A cover is wanted for the upper part of an exoskeleton's hip link, over a motor, its belt pulley and cables. Measure from the hip axis and the link's outer face. The link offers a flat rim out to 33.5 mm each side of its middle, ending in a half round about a point 225 mm up. Four M3 screws come through from the wearer's side, 28.5 mm off the middle at 152 and 190 mm. The motor's axis is 75 mm up and its pulley stands 22 mm high; a trim disc with a 35.7 mm spigot goes over it. At 225 mm a 48 mm spacer passes through to a plate that lies 30 mm above the face. The belt leaves towards the hip, where a second cover meets this one along a blunt V, 24 mm wide at 44 mm up and 80 mm wide at 72 mm. Expect knocks and splashes; 200 a year.

The cover carries no load, but it has openings, bosses and a shaped seam, and 200 a year won't repay a mould. Sintered PA12 gives all that in one piece, and paint closes its surface.

The shell is 2 mm thick and 29 mm high, which clears the pulley and stays 1 mm under the plate. Its sides lean in from 33.5 mm at the foot to 30 mm at the top. The end towards the hip is open for the belt. Along the V-shaped seam, a rim about 2 mm wide hangs inside the edge and stiffens it where the shell has no end wall.

The screws come from behind, so no heads show. They enter heat-set inserts in four 8 mm bosses that merge with the side walls. A 36 mm hole centres the trim disc. The spacer passes a 48.8 mm hole, whose 0.4 mm gap all round allows for the print's tolerance.

Splashes would reach the motor and cables through the gap round the spacer, the 0.5 mm seam to the second cover and a dry joint at the foot, so a bead of neutral silicone closes all three at assembly. It is laid from outside, once both covers are screwed down. Round the spacer it goes on before the plate does, and stays under 1 mm high to clear it. The trim disc's spigot has 0.15 mm of play all round, so the disc is bedded in the same silicone. Whoever takes the cover off to reach the belt has to cut the bead and lay a new one.

CAD program (build123d, mm):

```python
"""Waist cover. Z is the hip axis and Y runs up the link; the link's outer face lies at z = 11 (CASE_TOP), not at z = 0."""

import math
from build123d import *

WAIST_L = 225
CASE_TOP = 11
CASE_EDGE = 1.5
BELT_PITCH = 3
MOTOR_TEETH = 20
JOINT_TEETH = 30
HIP_BELT_TEETH = 75
MOTOR_PITCH_R, JOINT_PITCH_R = (n * BELT_PITCH / math.tau for n in (MOTOR_TEETH, JOINT_TEETH))


def belt_centres(teeth):
    run = (teeth - (MOTOR_TEETH + JOINT_TEETH) / 2) * BELT_PITCH / 2
    return round(run - (JOINT_PITCH_R - MOTOR_PITCH_R) ** 2 / (2 * run), 2)


def pairs(x, *ys):
    return [(side * x, y) for y in ys for side in (-1, 1)]


HIP_MOTOR_Y = belt_centres(HIP_BELT_TEETH)
COVER_WALL, CAP_TOP, COVER_TOP, COVER_SEAT = 2, 43, 40, 35
HIP_SCOOP_Z = 37
WAIST_FACE_HALF, NOSE = 30, ((12, 44), (40, 72))
DISC_HOLE = 36
WAIST_HALF = 35
WAIST_COVER_SCREWS = pairs(28.5, 152, 190)
SPACER_D = 48
ALONG_Y = Plane.ZX
CUT, KEEP = Mode.SUBTRACT, Mode.INTERSECT


def corner_arc(before, here, after, radius):
    """Start, middle and end of the arc that rounds a corner."""
    u, v = (before - here).normalized(), (after - here).normalized()
    half = math.radians(u.get_angle(v)) / 2
    return here + u * (radius / math.tan(half)), here + (u + v).normalized() * (radius / math.sin(half) - radius), here + v * (radius / math.tan(half))


def closed(arcs):
    """The face inside a round of arcs and sharp corners, joined by straight lines."""
    with BuildSketch(mode=Mode.PRIVATE) as sketch:
        with BuildLine():
            for arc, following in zip(arcs, arcs[1:] + arcs[:1]):
                if len(arc) == 3:
                    ThreePointArc(*arc)
                if (following[0] - arc[-1]).length > 1e-4:
                    Line(arc[-1], following[0])
        make_face()
    return sketch.sketch


def outline(points):
    """A polygon with rounded corners."""
    spots = [Vector(p[:2]) for p in points]
    return closed([corner_arc(spots[k - 1], spots[k], spots[(k + 1) % len(spots)], p[2]) if len(p) == 3 else (spots[k],) for k, p in enumerate(points)])


def mirrored(half):
    """Both halves of an outline that is symmetric about Y."""
    return half + [(-p[0], *p[1:]) for p in half[::-1]]


def rectangle(x0, x1, y0, y1, radius=0):
    return outline([(x, y, radius) if radius else (x, y) for x, y in ((x0, y0), (x1, y0), (x1, y1), (x0, y1))])


def prism(sketch, start, end, mode=Mode.ADD, plane=Plane.XY):
    extrude(plane.offset(start) * sketch, end - start, dir=plane.z_dir, mode=mode)


def rounds(points, diameter, start, end, mode=Mode.ADD, plane=Plane.XY):
    with Locations([plane.location * Pos(*p, (start + end) / 2) for p in points]):
        Cylinder(diameter / 2, abs(end - start), mode=mode)


def holes(points, diameter, start, end, plane=Plane.XY):
    rounds(points, diameter, start, end, CUT, plane)


ROD_AT = [(0, WAIST_L)]


def waist_hood(inset, top):
    """The drafted body from which the cover is cut."""
    base = WAIST_HALF - CASE_EDGE
    half = base + (WAIST_FACE_HALF - base) * (top - CASE_TOP) / (COVER_TOP - CASE_TOP)
    side = [(base - inset, CASE_TOP), (half - inset, top - inset, 1.5)]
    with BuildPart(mode=Mode.PRIVATE) as hood:
        prism(outline([(p[1], p[0], *p[2:]) for p in mirrored(side)]), 0, WAIST_L, plane=ALONG_Y)
        revolve(Pos(0, WAIST_L) * (Plane.XZ * outline([(0, CASE_TOP), *side, (0, top - inset)])), Axis((0, WAIST_L, 0), (0, 0, 1)), 180)
    return hood.part


def above_nose(gap):
    """All that lies beyond the seam with the second cover, away from the hip."""
    return outline(mirrored([(NOSE[0][0], NOSE[0][1] - gap, 6), (NOSE[1][0], NOSE[1][1] - gap), (NOSE[1][0], 2 * WAIST_L)]))


def add_insert_bosses(points, top):
    """Bosses for M3 heat-set inserts, screwed from the wearer's side"""
    rounds(points, 8, CASE_TOP, top)
    holes(points, 4, CASE_TOP, CASE_TOP + 6)


with BuildPart() as cover:
    add(waist_hood(0, COVER_TOP))
    add(waist_hood(COVER_WALL, COVER_TOP), mode=CUT)
    prism(above_nose(0), 0, CAP_TOP, KEEP)
    prism(above_nose(0) - above_nose(-2.5) & rectangle(-29.5, 29.5, 0, HIP_MOTOR_Y), HIP_SCOOP_Z - COVER_WALL, COVER_TOP - 1)
    add_insert_bosses(WAIST_COVER_SCREWS, CASE_TOP + 7.5)
    holes([(0, HIP_MOTOR_Y)], DISC_HOLE, COVER_SEAT, COVER_TOP)
    holes(ROD_AT, SPACER_D + 0.8, COVER_SEAT, COVER_TOP)  # silicone closes the gap at assembly

result = cover.part
```
